- Function: connect a worm wheel to the fork of a prosthetic hand, so that the wheel bends the wrist.
- Datum: middle of the hinge axis.
- The fork's slot is 11.6 mm wide, centred on the datum. A 4 mm hinge pin runs through.
- The wheel is 6 mm wide, also centred. It sits on a slipping tolerance ring made for an 11 mm seat and a 12.5 mm wheel bore.
- Torque reaches 3.5 N m, when the ring slips. The torque must pass into both cheeks of the fork.
- The worm's axis lies 13.5 mm from the hinge, and its thread is 10.6 mm across.
- The wheel must stay centred over the worm.
- Greased, inside a closed cuff. 50 a year.

Between a 4 mm pin and an 11 mm ring seat there is a wall of only 3.5 mm, and the torque has to leave through it. Two 2 mm dowels run the full length at 3.75 mm radius, exactly mid-wall, with 0.75 mm of metal inside and outside each. At slip each carries 3.5 N m / (2 × 3.75 mm) = 467 N. Over 11.5 mm of length that presses on the hub with about 20 MPa.

The hub is turned from 303 stainless bar, which cuts cleanly, and its dowel holes are reamed to 1.99 mm for a press fit.

The 11 mm seat ends in a collar 13.6 mm across, 3 mm from the middle. The wheel is pushed against it and so sits centred. The collar's edge is 6.8 mm from the hinge and the worm's thread comes to 8.2 mm, so they clear by at least 1.4 mm. With a length of 11.5 mm, the hub has 0.05 mm each side in the fork.

CAD program (FreeCAD, mm):

```python
"""Wrist hub."""

import math

import FreeCAD as App
import Part
from FreeCAD import Vector

PIN_D = 2
WRIST_GEAR_FACE = 6
PRESSED = 0.01  # a dowel is so much over its size (m6), and its hole in metal is reamed so much under
PIN_SEAT = PIN_D - PRESSED
Z = Vector(0, 0, 1)


def polar(r, angle):
    return r * math.cos(math.radians(angle)), r * math.sin(math.radians(angle))


def turned(profile):
    """A solid about Z from its half section, as (diameter, z) points."""
    points = [Vector(d / 2, 0, z) for d, z in profile]
    return Part.Face(Part.makePolygon(points + points[:1])).revolve(Vector(0, 0, 0), Z, 360)


PIVOT_D = 4
FORK_IN = 5.8
WHEEL_PINS = [polar(3.75, a) for a in (90, 270)]
WRIST_RING = (11, 12.5)
HUB_D = 13.6
LEAD = 0.2

bottom, step, top = 0.05 - FORK_IN, WRIST_GEAR_FACE / 2, FORK_IN - 0.05
FLEX_HUB_PROFILE = [
    (0, bottom),
    (WRIST_RING[0] - 2 * LEAD, bottom),
    (WRIST_RING[0], bottom + LEAD),
    (WRIST_RING[0], step),
    (HUB_D - 2 * LEAD, step),
    (HUB_D, step + LEAD),
    (HUB_D, top - LEAD),
    (HUB_D - 2 * LEAD, top),
    (0, top),
]

hub = turned(FLEX_HUB_PROFILE)
hub = hub.cut(Part.makeCylinder(PIVOT_D / 2, 20, Vector(0, 0, -10)))
for x, y in WHEEL_PINS:
    hub = hub.cut(Part.makeCylinder(PIN_SEAT / 2, 2 * FORK_IN, Vector(x, y, -FORK_IN)))

result = hub
Part.show(result)
```
